Under a toy car a round drive turret swivels in a well. Until the toy is unpacked, the gap round the turret must be covered against packing scraps. A parent then pulls the cover off by hand and throws it away.

Heights are from the floor, radii from the turret's axis.

1. The cover holds on a round chassis collar. Its outside is 43.0 mm across at its lower rim, at height 4.5, and widens upward by one degree a side. Its inside is 40.4 mm across at the rim.
2. The chassis closes the space above at height 10. Behind, a flat wall stands 23.3 mm from the axis at height 5 and 23.1 mm at height 10.
3. The turret is 32.2 mm across in a well of 34.4 mm. Its wheels reach below the floor line and sweep a radius of 12.7 mm at height 1.3.
4. The cover stays above the floor line.
5. It must survive carriage, yet come off with a few newtons.
6. 200,000 a year.

A throw-away cover should be one light moulding that grips without a catch. I choose natural polypropylene: it is cheap and tough, and it springs back.

It is a shallow cup from height 0.1 to 9.8. The floor is 1.2 mm thick and has a 30 mm hole. That clears the wheels by 2.3 mm and still reaches inside the turret's edge, so the gap is covered.

The outside is 45.8 mm at the top, and the wall behind sets that limit. At height 9.8 it stands 23.11 mm from the axis. A cup of 46.2 mm would reach 23.10 mm and leave 0.01 mm, and mouldings vary by more: many cups would jam there. With 45.8 mm there is 0.2 mm of room. The cup must go on with one rib pointing ahead, as in the model, for a rib pushes the wall outward by up to 0.2 mm, and one that pointed back would use up that room. The wall of the cup is 0.9 mm thick and stands 0.4 mm clear of the collar. A full ring of contact would make the grip depend on every hundredth of the diameter. Instead three ribs, 1.2 mm thick, reach 0.2 mm into the collar's outline, and the thin wall bends between them. With a wall of 1.1 mm I estimate 6 N to pull it off. A wall of 0.9 mm has 0.55 of the bending stiffness, so here I expect 3 to 6 N, to be tested.

Each rib has a step at height 4.5 that stops on the collar's rim, so the cup cannot be pushed up against the chassis.

The model, in build123d:

```python
"""Transit ring."""

import functools
import math
from build123d import *

DRAFT = 1.0


def side(p, y):
    return Vector(p[0], y, p[1])


def plan(p, z):
    return Vector(p[0], p[1], z)


def rect(u0, u1, v0, v1):
    return [(u0, v0), (u1, v0), (u1, v1), (u0, v1)]


def normals(points):
    """The inward normal of each side of an outline."""
    sides = list(zip(points, points[1:] + points[:1]))
    hand = math.copysign(1, sum(a[0] * b[1] - b[0] * a[1] for a, b in sides))
    return [(hand * (a[1] - b[1]) / math.dist(a[:2], b[:2]), hand * (b[0] - a[0]) / math.dist(a[:2], b[:2])) for a, b in sides]


def inset(points, by):
    """The outline moved inward, by one distance or by one for each side."""
    ways, by, out = normals(points), by if isinstance(by, list) else [by] * len(points), []
    for k, p in enumerate(points):
        (ax, ay), (bx, by_), da, db = ways[k - 1], ways[k], by[k - 1], by[k]
        cross, dot = ax * by_ - ay * bx, ax * bx + ay * by_
        if dot > 0.8:
            du, dv = ((a + b) * (da + db) / 2 / (1 + dot) for a, b in ((ax, bx), (ay, by_)))
        else:
            du, dv = (da * by_ - db * ay) / cross, (db * ax - da * bx) / cross
        out.append((p[0] + du, p[1] + dv, *p[2:]))
    return out


def outline(view, points, level):
    corners = [k for k, p in enumerate(points) if len(p) == 2]
    edges = []
    for a, b in zip(corners, corners[1:] + [corners[0] + len(points)]):
        run = [view(points[k % len(points)], level) for k in range(a, b + 1)]
        edges.append(Edge.make_line(*run) if len(run) == 2 else Edge.make_three_point_arc(*run) if len(run) == 3 else Edge.make_spline(run))
    return Wire(edges)


def block(view, levels, wall=0.0, r=0.0):
    """A ruled loft through (level, outline) pairs, its edges rounded by r except at the foot. With wall: the room inside it."""
    if wall:
        spans = []
        for (h0, low), (h1, high) in zip(levels, levels[1:]):
            steps = [(q[0] - p[0], q[1] - p[1]) for p, q in zip(low, high)]
            spans.append([math.hypot(1, ((a[0] + b[0]) * n[0] + (a[1] + b[1]) * n[1]) / 2 / (h1 - h0)) for a, b, n in zip(steps, steps[1:] + steps[:1], normals(low))])
        (h0, low), (h1, high) = levels[-2:]
        t = 1 - wall / abs(h1 - h0)
        levels = levels[:-1] + [(h0 + (h1 - h0) * t, [(p[0] + (q[0] - p[0]) * t, p[1] + (q[1] - p[1]) * t, *p[2:]) for p, q in zip(low, high)])]
        leans = [[max(pair) for pair in zip(spans[max(k - 1, 0)], spans[min(k, len(spans) - 1)])] for k in range(len(levels))]
        levels = [(h, inset(points, [wall * s for s in lean])) for (h, points), lean in zip(levels, leans)]
    wires = [outline(view, points, h) for h, points in levels]
    solid = Solid.make_loft(wires, ruled=True)
    if r and not wall:
        solid = solid.fillet(r, [e for e in solid.edges() if min(wires[0].distance_to(e @ 0.5), *(w.distance_to(e @ 0.5) for w in wires[1:-1]), 1) > 0.01])
    return solid


def drafted(points, foot, top, draft=DRAFT):
    """The two levels of an outline that tapers from foot to top."""
    return [(foot, points), (top, inset(points, abs(top - foot) * math.tan(math.radians(draft))))]


def pad(view, points, foot, top, draft=DRAFT, r=0.0):
    return block(view, drafted(points, foot, top, draft), r=r)


def prism(view, points, start, end):
    return Solid.extrude(Face(outline(view, points, start)), view((0, 0), end) - view((0, 0), start))


def post(view, at, d, foot, top, draft=0.6, r=0.0):
    """A round boss or hole, d across at its foot."""
    start, way = view(at, foot), view(at, top) - view(at, foot)
    taper, plane = way.length * math.tan(math.radians(draft)), Plane(start, z_dir=way)
    solid = Solid.make_cone(d / 2, d / 2 - taper, way.length, plane) if draft else Solid.make_cylinder(d / 2, way.length, plane)
    return solid.fillet(r, [solid.edges().filter_by(GeomType.CIRCLE).sort_by(Axis(start, way))[-1]]) if r else solid


def rod(view, at, d, start, end):
    return post(view, at, d, start, end, 0)


def join(*shapes):
    add([solid for shape in shapes for solid in shape.solids()])


def cut(*shapes):
    add([solid for shape in shapes for solid in shape.solids()], mode=Mode.SUBTRACT)


def leaning_plate(profile, y0, y1, foot, top):
    """A plate in the side view, y0 to y1 thick at the level foot, with draft toward top."""
    return prism(side, profile, y0 - 1, y1 + 1) & pad(plan, rect(-60, 200, y0, y1), foot, top, 0.55)


ORIGIN = (0, 0)
RING_D = 43
RING_FOOT = 4.5
TRANSIT_D, TRANSIT_HOLE_D, TRANSIT_Z, TRANSIT_PLAY, TRANSIT_GRIP = 45.8, 30, (0.1, 9.8), 0.8, 0.2  # 0.2 is left to the wall behind


def ring_d(z):
    return RING_D + 2 * (z - RING_FOOT) * math.tan(math.radians(DRAFT))


@functools.cache
def make_transit_ring():
    low, top = TRANSIT_Z
    with BuildPart() as ring:
        join(post(plan, ORIGIN, TRANSIT_D, top, low, DRAFT, 0.8))
        cut(post(plan, ORIGIN, ring_d(top) + TRANSIT_PLAY, top, low + 1.2, DRAFT), rod(plan, ORIGIN, TRANSIT_HOLE_D, low - 1, top))
        # three ribs stand 0.2 into the chassis ring, so the thin wall springs and holds with 3 to 6 N; they stop on its rim.
        # One points ahead, so that none pushes the cup's wall out toward the wall behind
        grip = [(ring_d(z) / 2 - TRANSIT_GRIP, z) for z in (RING_FOOT, top - 1.4)]
        rib = [(19, low + 1.1), (19.1, RING_FOOT), *grip, (ring_d(top) / 2 + TRANSIT_PLAY / 2 + 0.1, top - 0.2), (TRANSIT_D / 2 - 0.6, top - 0.2), (TRANSIT_D / 2 - 0.6, low + 1.1)]
        join(*(leaning_plate(rib, -0.6, 0.6, low, top).rotate(Axis.Z, a) for a in (0, 120, 240)))
    return ring.part


result = make_transit_ring()
```
